This is the lower half of a battery module's housing and of its pull handle. Sizes in mm from the centre plane, the front and the underside.
- Outside 64.5 wide, 436 long; the upper half meets it 25.7 up, and at the handle 20 up. From the seam the upper half's sides are rebated inside, 62.7 apart and 2 high.
- Circuit board: underside 4.4 up, 6.4 wide holes on the centre line at 101.5, 179.5, 257.5, 335.5 and 401. There the upper half rests 10.6 up, with 2.9 screws from above.
- Cell holders, 59.7 wide, stand 2.2 up.
- Front grille: 59.9 wide, 3 to 15 back; M2.5 threads in both sides, 8 up, 11.5 back.
- Latch tongue through the right side: 15.6 high, centred 20.6 up, 4 to 11.6 back. It slides 4.4 inward and is pushed rearward with 150 N. Its flat back covers 24.5 to 27.5 right of centre throughout.
- Host socket enters from behind: 55 wide, 11 deep, up from the underside.
- Handle: centred 2 left, at most 25 forward, 75 N on this half; a 2.2 screw from above ties the halves.
- Any plastic V-0; 50,000 a year.

Everything inside is lowered in from above, so this is an open trough, injection moulded in PC-ABS V0 with slides only for the side screws. The floor is 2.2 mm and the sides 1.8 to 2 mm, with draft. The radius between them is only 0.2 mm, because the cell holders' feet stand 0.2 mm from the sides: on a radius of 0.5 mm they would ride 0.1 mm above the floor.

Five 6 mm posts pass through the board's holes with 0.2 mm play at each side. They locate it and take the thread-forming screws in 2.4 mm pilots. Two sills carry the board's rear part at 4.4 mm.

The tongue's notch is open to the seam, so the latch drops in and the notch needs no slide. A pillar from 24.5 to 26.7 mm right of centre stands 0.2 to 0.3 mm behind the bolt. It backs the flat over the whole stroke, and a web ties it to the side wall.

The floor is cut away 56 mm wide and 12 mm deep for the socket. At the handle's neck a rib brings the 2.2 mm floor to 4.5 mm, because the pull also bends the arm. The bar is cored from below, under its screw pilot.

The model, in FreeCAD:

```python
"""Lower shell."""

from math import radians, sqrt, tan
import FreeCAD as App
import Part
from FreeCAD import Vector

WIDTH, HEIGHT = 64.5, 40
LENGTH = 436
DECK, INNER = 2.2, 60.1  # floor and roof; the room between the sides there
SEAM, LAP, LIP = 25.7, 2, 0.9
DRAFT, CORE_DRAFT = 1, 0.5
PLAY, CORNER_R, ROOT_R = 0.2, 0.7, 0.5
FLOOR_R = 0.2  # between floor and sides; it ends where the cell holders' feet begin
WIDE_PLAY = 0.3  # where the tolerances of several pieces add up
POST_D = 6
POST_TOP = 10.6
RIB = 1.2
NOSE = 1.5
NOSE_ANGLE = 30
MOUTH_W = 56
MOUTH_DEPTH = 12
HANDLE_X, HANDLE_W, HANDLE_ROOT, HANDLE_BEVEL = -2, 7.6, 3.5, 3.3
REACH, BAR, BEVEL_DEPTH, WING_T, GUSSET = 22.5, 9.2, 2.2, 2.4, 3
NECK_RIB, NECK_END = 2.3, 2.4  # doubles each arm, and runs on into the shell
WING_X, WING_STEP, WING_H = -13.4, -8.9, 18.4
TIE = (HANDLE_X, -16.9)
TIE_WELL = 4.5
TIE_GRIP = 7.6
SHEET = 0.8
GRILLE_Y = 3
FLANGE = 12
SCREW_Y = 11.5
VENT_H = 5.3
WEB = 1.2
VENT_Z = 8.2
SIDE_SCREW_Z, SIDE_SEAT, SEAT_D = 8, 31.5, 5.4  # height above the underside, on a spot face
LATCH_Z = VENT_Z + 2 * VENT_H + 1.5 * WEB
TONGUE_H = 15.6
GLIDE = 0.2
BOLT_DEPTH = 7.6
BOLT_Y = GRILLE_Y + SHEET + GLIDE
GUIDE_X, GUIDE_W, GUIDE_WEB = 24.5, 2.2, 1.8  # pillar behind the bolt
FIRST_GAP, GROUP_PITCH = 23.5, 78
GAPS_Y = [FIRST_GAP + k * GROUP_PITCH for k in range(5)]
BOARD_Z = 4.4
BOARD_REAR = LENGTH - MOUTH_DEPTH - 1
POSTS = [(0, y) for y in (*GAPS_Y[1:], LENGTH - 35)]
M_CLEAR = 2.9
SMALL_PILOT = 1.8
LARGE_PILOT = 2.4

X, Y, Z = Vector(1, 0, 0), Vector(0, 1, 0), Vector(0, 0, 1)


def lean(height, angle=CORE_DRAFT):
    return height * tan(radians(angle))


def polygon_face(corners):
    return Part.Face(Part.makePolygon([*corners, corners[0]]))


def prism_x(points, x, length):
    """Extrude an outline given in y and z along x."""
    return polygon_face([Vector(x, y, z) for y, z in points]).extrude(X * length)


def prism_y(points, y, length):
    """Extrude an outline given in x and z along y."""
    return polygon_face([Vector(x, y, z) for x, z in points]).extrude(Y * length)


def frustum(low, high):
    """Solid with flat sides between two outlines that have the same number of corners."""
    sides = [[low[k - 1], low[k], high[k], high[k - 1]] for k in range(len(low))]
    return Part.Solid(Part.Shell([polygon_face(corners) for corners in (low, high, *sides)]))


def tapered_block(center, width, length, height, angle=CORE_DRAFT):
    """Block that narrows from the rectangle around center; a negative height goes down."""
    def outline(inset, rise):
        x, y = width / 2 - inset, length / 2 - inset
        return [center + Vector(i * x, j * y, rise) for i, j in ((-1, -1), (1, -1), (1, 1), (-1, 1))]

    return frustum(outline(0, 0), outline(lean(abs(height), angle), height))


def bottom_edges(shape):
    """The lengthwise edges at the bottom."""
    bottom = shape.BoundBox.ZMin + 0.1
    return [e for e in shape.Edges if e.CenterOfMass.z < bottom and abs(e.CenterOfMass.x) > 1]


def room():
    """The inside of a shell half that lies on its deck."""
    top = INNER / 2 + lean(2 * HEIGHT)
    inside = prism_y(
        [(-INNER / 2, DECK), (INNER / 2, DECK), (top, DECK + 2 * HEIGHT), (-top, DECK + 2 * HEIGHT)],
        -3 * REACH, 2 * LENGTH,
    )
    return inside.makeFillet(FLOOR_R, bottom_edges(inside))


def bar_back():
    """The finger's side of the handle in y and z: the arm thickens toward the bar, which rises to mid-height."""
    y = BAR - REACH + lean(HEIGHT / 2 - DECK - GUSSET)
    return [(-HANDLE_ROOT, DECK), (-HANDLE_ROOT - lean(NECK_RIB, 5), DECK + NECK_RIB), (y, DECK + GUSSET), (BAR - REACH, HEIGHT / 2)]


def handle_half():
    """Arm, bar and wing, from the deck to mid-height."""
    mid, left, right = HEIGHT / 2, HANDLE_X - HANDLE_W / 2, HANDLE_X + HANDLE_W / 2
    front = lean(mid - HANDLE_BEVEL) - REACH
    width = prism_y(
        [(left + lean(mid), 0), (right - lean(mid), 0), (right, mid), (left, mid)],
        -2 * REACH, 4 * REACH,
    )
    arm = prism_x(
        [(-REACH + BEVEL_DEPTH, 0), (1, 0), (1, DECK), *bar_back(), (-REACH, mid), (front, HANDLE_BEVEL)],
        WING_X, WIDTH / 2,
    ).common(width)

    edge = mid - WING_H / 2
    outline = prism_y(
        [
            (WING_X + lean(mid - edge), edge), (WING_STEP, edge),
            (HANDLE_X, edge - HANDLE_X + WING_STEP), (HANDLE_X, mid), (WING_X, mid),
        ],
        -2 * REACH, 2 * REACH,
    )
    wing = prism_x(
        [
            (-REACH, mid), (front, HANDLE_BEVEL),
            (WING_T - REACH - lean(mid - HANDLE_BEVEL), HANDLE_BEVEL), (WING_T - REACH, mid),
        ],
        WING_X, left + 1 - WING_X,
    ).common(outline)

    handle = arm.fuse(wing).removeSplitter()
    front_face = min(handle.Faces, key=lambda face: face.CenterOfMass.y)
    return handle.makeChamfer(0.3, [e for e in front_face.Edges if e.CenterOfMass.z > HANDLE_BEVEL + 0.1])


def shell_half(rim):
    """What both halves share, lying on the deck and open upward to the rim."""
    side, lead = WIDTH / 2, 0.8  # lead-in to the bay

    def outline(z):
        inset = lean(rim - z, DRAFT)
        bevel = lead + lean(inset, 22.5)
        x, rear = side - inset, LENGTH - inset
        return [
            Vector(-x, inset, z), Vector(x, inset, z), Vector(x, LENGTH - bevel, z), Vector(side - bevel, rear, z),
            Vector(bevel - side, rear, z), Vector(-x, LENGTH - bevel, z),
        ]

    half = frustum(outline(0), outline(rim))
    nose = prism_x(  # the same on floor and roof
        [(LENGTH - NOSE / lean(1, NOSE_ANGLE), 0), (LENGTH, 0), (LENGTH, NOSE)],
        -WIDTH, 2 * WIDTH,
    )
    half = half.cut(nose)
    half = half.makeFillet(CORNER_R, bottom_edges(half))
    half = half.cut(room()).fuse(handle_half())

    neck = HANDLE_W / 2 - lean(HEIGHT / 2 - DECK)
    foot = HANDLE_W / 2 + HANDLE_ROOT
    bow = HANDLE_ROOT * (1 - sqrt(0.5))
    right_arc = Part.Arc(
        Vector(neck, -HANDLE_ROOT, 0), Vector(neck + bow, -bow, 0), Vector(neck + HANDLE_ROOT, 0, 0)
    )
    left_arc = Part.Arc(
        Vector(-neck - HANDLE_ROOT, 0, 0), Vector(-neck - bow, -bow, 0), Vector(-neck, -HANDLE_ROOT, 0)
    )
    inner_end = Part.makePolygon([
        Vector(neck + HANDLE_ROOT, 0, 0), Vector(foot, 0, 0), Vector(foot, 1, 0),
        Vector(-foot, 1, 0), Vector(-foot, 0, 0), Vector(-neck - HANDLE_ROOT, 0, 0),
    ])
    outer_end = Part.makePolygon([
        Vector(-neck, -HANDLE_ROOT, 0), Vector(-neck, -2 * HANDLE_ROOT, 0),
        Vector(neck, -2 * HANDLE_ROOT, 0), Vector(neck, -HANDLE_ROOT, 0),
    ])
    root = Part.Face(Part.Wire([right_arc.toShape(), *inner_end.Edges, left_arc.toShape(), *outer_end.Edges]))
    root = root.extrude(Z * DECK).translated(Vector(HANDLE_X, lean(rim, DRAFT), 0))

    neck_length = NECK_END + HANDLE_ROOT + 1
    neck_rib = tapered_block(
        Vector(HANDLE_X, NECK_END - neck_length / 2, DECK), 2 * neck, neck_length, NECK_RIB, DRAFT
    )
    half = half.fuse(root).fuse(neck_rib)

    for way in (-1, 1):
        seat = Vector(way * SIDE_SEAT, SCREW_Y, SIDE_SCREW_Z)
        half = half.cut(Part.makeCylinder(SEAT_D / 2, 1, seat, X * way))
        half = half.cut(Part.makeCylinder(M_CLEAR / 2, DECK, seat, X * -way))
    return half.removeSplitter()


def tongue_notch():
    mouth = Vector(WIDTH / 2, BOLT_Y + BOLT_DEPTH / 2, SEAM)
    depth = BOLT_DEPTH + 2 * (WIDE_PLAY + lean(SEAM - LATCH_Z))
    reach = TONGUE_H / 2 + WIDE_PLAY
    lower = tapered_block(mouth, 10, depth, LATCH_Z - reach - SEAM)
    upper = Part.makeBox(10, depth, LATCH_Z + reach - SEAM, mouth - Vector(5, depth / 2, 0))
    return lower.fuse(upper)


shell = shell_half(SEAM)

# inner lips of the lap seam, tapered to lead in
inside, outside, top = INNER / 2 + lean(SEAM - DECK), WIDTH / 2 - LIP - PLAY, SEAM + LAP - 0.1
lip = prism_y(
    [(inside, SEAM), (outside, SEAM), (outside - lean(LAP, 5), top), (inside, top)],
    0, LENGTH - lean(SEAM, DRAFT),
)
shell = shell.fuse(lip).fuse(lip.mirror(Vector(0, 0, 0), X))

# the floor is open for the host's socket
corner_x, corner_y = MOUTH_W / 2 - 1, LENGTH - MOUTH_DEPTH + 1


def socket_outline(z):
    x, y = corner_x + 1 - lean(z, DRAFT), corner_y - 1 + lean(z, DRAFT)
    rear = LENGTH + MOUTH_DEPTH
    return [
        Vector(-x, rear, z), Vector(-x, corner_y, z), Vector(-corner_x, corner_y, z), Vector(-corner_x, y, z),
        Vector(corner_x, y, z), Vector(corner_x, corner_y, z), Vector(x, corner_y, z), Vector(x, rear, z),
    ]


socket = frustum(socket_outline(0), socket_outline(DECK))
rounds = []
for x, turn in ((-corner_x, 180), (corner_x, 270)):
    center = Vector(x, corner_y, 0)
    rounds.append(Part.makeCone(1, 1 - lean(DECK, DRAFT), DECK, center, Z, 90).rotated(center, Z, turn))
shell = shell.cut(socket.multiFuse(rounds))

# the pillar backs the bolt over its whole stroke; its web passes behind the grille's flange
front, web = BOLT_Y + BOLT_DEPTH + GLIDE / 2, GRILLE_Y + FLANGE + WIDE_PLAY
pillar_w, pillar_l = INNER / 2 + 1 - GUIDE_X, web + GUIDE_WEB - front
pillar = tapered_block(
    Vector(GUIDE_X + pillar_w / 2, front + pillar_l / 2, DECK), pillar_w, pillar_l, SEAM - DECK
)
# the inner corner of its L opens upward around a cone
corner = Vector(GUIDE_X + GUIDE_W, web, DECK)
rise = SEAM - DECK + 1
growth = lean(rise)
beside_web = prism_x(
    [(0, DECK), (web, DECK), (web + growth, DECK + rise), (0, DECK + rise)],
    corner.x, WIDTH / 2,
)
beside_guide = prism_y(
    [(corner.x, DECK), (WIDTH, DECK), (WIDTH, DECK + rise), (corner.x - growth, DECK + rise)],
    0, web,
)
inner_corner = Part.makeCone(0, growth, rise, corner, Z, 90).rotated(corner, Z, 90)
pillar = pillar.cut([beside_web, beside_guide, inner_corner])
shell = shell.fuse(pillar)

# posts that locate the board and take the case screws
post_h = POST_TOP - DECK
posts = [
    Part.makeCone(POST_D / 2, POST_D / 2 - lean(post_h), post_h, Vector(x, y, DECK))
    for x, y in POSTS
]
shell = shell.multiFuse(posts).removeSplitter()
rims = App.BoundBox(-1, POSTS[0][1] - 1, DECK - 0.1, 1, POSTS[-1][1] + 1, POST_TOP + 0.1)
shell = shell.makeFillet(ROOT_R, [e for e in shell.Edges if rims.isInside(e.CenterOfMass)])

# sills under the board's rear part, at the last post and just ahead of the socket
sill_w, sill_l = INNER + 1, RIB + 0.4
sills = [
    Part.makeBox(sill_w, sill_l, BOARD_Z - DECK, Vector(x - sill_w / 2, y - sill_l / 2, DECK))
    for x, y in (POSTS[-1], (0, BOARD_REAR - RIB))
]
pilots = [Part.makeCylinder(LARGE_PILOT / 2, post_h, Vector(x, y, DECK)) for x, y in POSTS]
shell = shell.multiFuse(sills).cut(pilots)

# the bar is cored out from below
well_depth = HEIGHT / 2 - TIE_GRIP
well = Part.makeCone(TIE_WELL / 2 + lean(well_depth), TIE_WELL / 2, well_depth, Vector(*TIE, 0))
tie_pilot = Part.makeCylinder(SMALL_PILOT / 2, TIE_GRIP, Vector(*TIE, well_depth))
shell = shell.cut(well).cut(tie_pilot)

result = shell.cut(tongue_notch()).removeSplitter()
Part.show(result)
```
